At the undriven end of a ballscrew stage, one cap supports the screw, closes the covers and stops the carriage. Measure from the base's end face, centreline y 0 and machine bed z 0, in mm.

- Screw: axis z 45; ball bearing 26 outside, 8 wide, starting at the base's end; the shaft runs to 11.1. It must slide as the screw warms by 30 K (0.15 mm).
- Base: M8 at y ±108, z 34; M5 at y ±18, z 8.5; 6 mm dowels standing out 8 at y ±92, z 33. Slots in its sole at y ±86 take roll-in nuts; grooves in its sides, z 4.5 to 8.5 and in to y ±119.5, take toe clamps.
- Covers: M4 at y ±109.5, z 93.5 and y ±120, z 57.5; their ends must be free to move lengthwise.
- Grease nozzles enter level through 15 mm plugs at y ±82.5, z 64 and y 0, z 82.
- Strips, 26 wide at z 78.5, clamped on the sides 4.5 out, M3 screws 30 apart.
- Earth braid, on either side: channel at z 23.5 to 36, under a clamp 6 wide, 4.5 out, with M3 screws at z 17 and 47; beside the clamp an M5 earth screw with a 10 mm washer, at z 16.5.
- Crash load: 16.4 kN outwards at z 84.5.
- Yearly need: 300.

The bearing carries only radial load here, so its bore is 12 mm deep for an 8 mm bearing. The screw can grow 0.15 mm, and its end still clears the floor by 0.75 mm. A 0.5 mm chamfer leads the bearing in.

The cap is milled from 6061-T6 plate, with the bore and dowel holes cut in one set-up so that the bearing lies on the screw's line. It is 20 mm thick at the foot. A crash bends it at the bolts with 16.4 kN × 50.5 mm = 830 N m; about 195 mm of width remains there, which gives some 65 MPa on average.

The cover screws pass through 4.2 mm holes, close enough to hold the covers sideways while the screws slide lengthwise.

Above z 32 the outer face leans in by 10°. Each plug hole therefore gets its own level spot face, deeper for the high one in the middle.

As drawn, the earth screw does not fit beside the braid's clamp. It sits 11.5 mm out, 7 mm from the clamp's centreline, but half the washer and half the clamp take 5 + 3 = 8 mm. Its hole must move to 13 mm out on both sides; that leaves 0.5 mm between them, and the washer ends 18 mm out, where the rim's 2 mm rounding begins.

CAD program (build123d, mm):

```python
"""Far cap."""

from collections import namedtuple
from math import cos, radians, sin, tan
from build123d import *

SIDE = 124.5
AXIS_Z = 45
SEAT_Z = 18
SLOT_Y = 86
RAIL_Y = 82.5
COVER_SCREW, SIDE_SCREW = (109.5, 93.5), (120, 57.5)
DOWEL_L = 20
DOWEL_IN = 12
DOWEL_SLIP = 6.03
LEAD_IN = 0.5  # chamfer of close fits
Cap = namedtuple("Cap", "thick clamp seat hole")  # from the inner face to the strip clamps and the cover screws' seats
FAR_CAP = Cap(20, 4.5, 7, 4.2)
CAP_Z, CAP_FOOT_Y, CAP_FOOT_Z, CAP_ROUND = (1.5, 105), 119, 11.5, 2
CREASE_Z, LEAN = 32, 10  # above the crease the outer face leans in
CHANNEL_Z, CHANNEL_DEPTH = (23.5, 36), 1  # for an earth braid
NOTCH_W, SLOT_NOTCH = 9, (16, 6)  # the slots take roll-in nuts
PLUG_D = 15
PLUG_HEAD = 18
STRIP_Z = 78.5
CLAMP_PITCH = 30
LOW_CLAMP_Z = 32
FAR_BEARING_D = 26
HOUSING_L = 40
BLOCK_NIPPLE_Z = 64
NUT_NIPPLE_Z = 82
X, Y, Z = Vector(1, 0, 0), Vector(0, 1, 0), Vector(0, 0, 1)
BOTH = (-1, 1)
UP = (Align.CENTER, Align.CENTER, Align.MIN)
Holes = namedtuple("Holes", "at along d depth pitch", defaults=[0])  # with a pitch: tapped to that depth


def floors(holes):
    return [Vector(p) + holes.along * holes.depth for p in holes.at]


def core(holes):
    """The drilling under a thread."""
    return holes._replace(d=round(holes.d - holes.pitch, 1), depth=holes.depth + 3 * holes.pitch, pitch=0)


def pilot(holes):
    """The drilling under a reamed hole."""
    return holes._replace(d=round(holes.d - 0.2, 1), depth=holes.depth + 1)


CAP_BOLTS, CAP_SCREWS = [(s * 108, 34) for s in BOTH], [(s * 18, 8.5) for s in BOTH]  # the lower pair
HOUSING_DOWELS, CAP_DOWELS = [(HOUSING_L / 2, s * 30) for s in BOTH], [(s * 92, 33) for s in BOTH]
SOLE_DOWELS = Holes([(*p, SEAT_Z - AXIS_Z) for p in HOUSING_DOWELS], Z, DOWEL_SLIP, DOWEL_L - DOWEL_IN + 1)
FACE_DOWELS = SOLE_DOWELS._replace(at=[(0, *p) for p in CAP_DOWELS], along=-X)
FAR_BORE = Holes([(0, 0, AXIS_Z)], -X, FAR_BEARING_D, 12)  # the bearing floats in it


def plug_holes(thick, places):
    """A spot face in the leaning face and a level hole, in line with the nipples at one height."""
    seats = Holes([(-thick, *p) for p in places], X, PLUG_HEAD + 0.5, round((places[0][1] - CREASE_Z) * tan(radians(LEAN)) + 2, 1))
    return seats, Holes(floors(seats), X, PLUG_D, thick - seats.depth)


def cap_holes(thick, clamp, seat, hole):
    """The holes for bolts, screws, strip and braid clamps, earth screws and the outer two plugs."""
    return {
        "bolt seats": Holes([(-thick, *p) for p in CAP_BOLTS], X, 14, 6),
        "bolts": Holes([(0, *p) for p in CAP_BOLTS], -X, 9, thick),
        "screw seats": Holes([(-thick, *p) for p in CAP_SCREWS], X, 10, thick - 5),
        "screws": Holes([(0, *p) for p in CAP_SCREWS], -X, 5.5, thick),
        "cover seats": Holes([(-thick, s * COVER_SCREW[0], COVER_SCREW[1]) for s in BOTH], X, NOTCH_W, thick - seat),
        "side seats": Holes([(-thick, s * SIDE_SCREW[0], SIDE_SCREW[1]) for s in BOTH], X, NOTCH_W, thick - seat),
        "covers": Holes([(0, s * y, z) for s in BOTH for y, z in (COVER_SCREW, SIDE_SCREW)], -X, hole, thick),
        **dict(zip(("plug seats", "plugs"), plug_holes(thick, [(s * RAIL_Y, BLOCK_NIPPLE_Z) for s in BOTH]))),
        **{f"clamps {s}": Holes([(-clamp, s * SIDE, z + t * CLAMP_PITCH / 2) for z in (LOW_CLAMP_Z, STRIP_Z) for t in BOTH],
                                Y * -s, 3, 7, 0.5) for s in BOTH},
        **{f"earth {s}": Holes([(8.5 - thick, s * SIDE, 16.5)], Y * -s, 5, 10, 0.8) for s in BOTH},
    }


NUT_PLUG_SEAT, NUT_PLUG = plug_holes(FAR_CAP.thick, [(0, NUT_NIPPLE_Z)])


def cap_slope(thick):
    return Plane((-thick, 0, CREASE_Z), x_dir=Y, z_dir=(-cos(radians(LEAN)), 0, sin(radians(LEAN))))


def drill(*groups):
    for holes in groups:
        with Locations(*[Plane(Vector(p), z_dir=holes.along) for p in holes.at]):
            Cylinder(holes.d / 2, holes.depth, align=UP, mode=Mode.SUBTRACT)
        if holes.pitch:
            drill(core(holes))


def ream(*groups):
    drill(*groups, *map(pilot, groups))


def lead_in(holes):
    with Locations(*[Plane(Vector(p), z_dir=holes.along) for p in holes.at]):
        Cone(holes.d / 2 + LEAD_IN, holes.d / 2, LEAD_IN, align=UP, mode=Mode.SUBTRACT)


def mirrored(half):
    return half + [(-u, *rest) for u, *rest in reversed(half)]


def outline(corners):
    """A face through corners (u, v) or (u, v, radius)."""
    with BuildSketch() as sketch:
        with BuildLine():
            Polyline([c[:2] for c in corners], close=True)
        make_face()
        for u, v, radius in (c for c in corners if len(c) == 3):
            fillet(sketch.vertices().sort_by_distance((u, v))[0], radius)
    return sketch.sketch


CAP_CROWN = [(SIDE, 97.5, 3), (90, CAP_Z[1], 30)]


def cap_outline():
    low, (wide, high), sunk, inside = CAP_Z[0], SLOT_NOTCH, SIDE - CHANNEL_DEPTH, 4.4
    return outline(mirrored([
        (SLOT_Y - wide / 2, low), (SLOT_Y - wide / 2, high, inside), (SLOT_Y + wide / 2, high, inside), (SLOT_Y + wide / 2, low),
        (CAP_FOOT_Y, low, 2), (CAP_FOOT_Y, CAP_FOOT_Z, inside), (SIDE, CAP_FOOT_Z),
        (SIDE, CHANNEL_Z[0]), (sunk, CHANNEL_Z[0] + 1.5, inside), (sunk, CHANNEL_Z[1] - 1.5, inside), (SIDE, CHANNEL_Z[1]), *CAP_CROWN]))


def cap_wedge(thick):
    """A cap's body with its leaning face and rounded rim; the inner face is at x = 0."""
    with BuildPart() as wedge:
        extrude(Plane.YZ * outline(mirrored([(SIDE, 0), *CAP_CROWN])), thick, dir=-X)
        split(bisect_by=cap_slope(thick), keep=Keep.BOTTOM)
        outer = wedge.faces().filter_by(lambda f: f.normal_at().X < -0.9).edges()
        fillet([e for e in outer if abs(e.center().Y) > 1 or e.center().Z > CREASE_Z + 1], CAP_ROUND)
    return wedge.part


def cap(sizes):
    thick, holes = sizes.thick, cap_holes(*sizes)
    with BuildPart() as body:
        add(cap_wedge(thick))
        extrude(Plane.YZ * cap_outline(), thick, dir=-X, mode=Mode.INTERSECT)
        with Locations([(-thick, s * SIDE, SIDE_SCREW[1]) for s in BOTH]):
            Box(2 * holes["side seats"].depth, 2 * (SIDE - SIDE_SCREW[0]), NOTCH_W, mode=Mode.SUBTRACT)
        drill(*holes.values())
        ream(FACE_DOWELS)
    return body.part


with BuildPart() as body:
    add(cap(FAR_CAP))
    drill(FAR_BORE, NUT_PLUG_SEAT, NUT_PLUG)
    lead_in(FAR_BORE)

result = body.part
```
